- Purpose: shields three hoses where they leave a saw motor's housing and run rearward under a deck.
- Datum: the deck's underside, the housing's rear face, and the centre line between the screw rows.
- Window in the housing: from 68 left to 74 right of centre, 12 to 104 below the deck.
- Two 20 mm hoses 50 below the deck, at 21 and 57 right; their nuts are 27 across flats. One 12 mm hose 92 below, at 39 right, with a 21 mm nut.
- M8 threads in the deck: 93 either side, 35 and 90 behind the housing. On the right the deck ends 123 behind it.
- Pin boss under the deck: 76 across and 15 deep, its centre 144 right and 45 behind the housing. Fillet welds run round it and along the corner between housing and deck.
- Load: knocks from branches and stubs only.
- Must come off for work on the hoses.
- Mud, snow and oil. 150 a year.

Only branches and stubs touch this cover, so 3 mm S235 sheet is enough. It is laser cut, bent four times on the press brake into a hat section, and painted. At 150 a year a pressing tool would not pay.

The hat is 158 mm wide outside and 110 mm deep. That leaves 152 × 107 mm inside, which covers the 142 × 92 mm window and clears the lowest hose nut. It starts 2 mm behind the housing and runs back 173 mm.

Flanges 26 mm wide lie against the deck. Each has two 9 mm holes, 33 and 88 mm from the hat's front edge, because the deck on the right ends before the tunnel does. Four screws from below release it, and both ends are open for the hoses.

Plain flanges would foul two welds and not lie flat. They would leave 2 mm between their front edge and the housing, and 1 mm between the right flange and the pin boss, where fillets with 6 mm legs have to go. So both flanges and the top 10 mm of the walls start 8 mm further back than the rest, which clears the housing's weld by 4 mm. The right flange has a notch of 45 mm radius about the boss's centre, which clears the boss's weld by 1 mm. That leaves 2.5 mm of sheet between notch and front hole, so the boss's weld must not grow beyond 6 mm.

The model, in CadQuery:

```python
"""Hose tunnel.

x = 0 is the centre line, y = 0 the front edge, 2 behind the housing, and z = 0 the underside, 110 below the deck.
TUNNEL_AT and TUNNEL_SCREW_Y count from the machine's own origin, 45 behind the housing's rear face.
"""

import cadquery as cq

T3 = 3.04
BEND_R = {T3: 4}
CLEARANCE_HOLE = {6: 6.6, 8: 9, 10: 11, 12: 13.5, 16: 17.5}
TUNNEL_AT, TUNNEL, TUNNEL_FLANGE, TUNNEL_SCREW_OUT, TUNNEL_SCREW_Y = (156, -43), (158, 173, 110), 26, 14, (-10, 45)
TUNNEL_SETBACK, TUNNEL_SETBACK_H = 8, 10  # flanges and the top of the walls start further back, clear of the weld between housing and deck
BOSS_AT, BOSS_NOTCH_R = (144, 43), 45  # the pin boss's centre, from x = y = 0; the notch clears its weld

wall = TUNNEL[0] / 2  # the outside of a wall
edge = wall + TUNNEL_FLANGE
height = TUNNEL[2]
inner_r = BEND_R[T3]
outer_r = inner_r + T3

# A hat section under the lower deck, over the saw motor's hoses and their window.
tunnel = (
    cq.Workplane("XZ")
    .lineTo(wall - outer_r, 0)
    .tangentArcPoint((wall, outer_r), relative=False)
    .lineTo(wall, height - outer_r)
    .tangentArcPoint((wall + inner_r, height - T3), relative=False)
    .lineTo(edge, height - T3)
    .lineTo(edge, height)
    .lineTo(wall + inner_r, height)
    .tangentArcPoint((wall - T3, height - outer_r), relative=False)
    .lineTo(wall - T3, outer_r)
    .tangentArcPoint((wall - outer_r, T3), relative=False)
    .lineTo(0, T3)
    .mirrorY()
    .extrude(-TUNNEL[1])
)

# only the part below the setback reaches forward to y = 0
setback = (
    cq.Workplane("XY", origin=(0, 0, height - TUNNEL_SETBACK_H))
    .box(2 * edge + 2, 2 * TUNNEL_SETBACK, TUNNEL_SETBACK_H + 1, centered=(True, True, False))
)
tunnel = tunnel.cut(setback).edges("|Z and (<X or >X)").fillet(8)

# screw holes and boss notch in the flanges
deck = cq.Workplane("XY", origin=(0, 0, height))
result = (
    tunnel
    .copyWorkplane(deck)
    .pushPoints([(s * (wall + TUNNEL_SCREW_OUT), y - TUNNEL_AT[1]) for s in (-1, 1) for y in TUNNEL_SCREW_Y])
    .circle(CLEARANCE_HOLE[8] / 2)
    .cutBlind(-T3)
    .copyWorkplane(deck)
    .pushPoints([BOSS_AT])
    .circle(BOSS_NOTCH_R)
    .cutBlind(-T3)
)
```
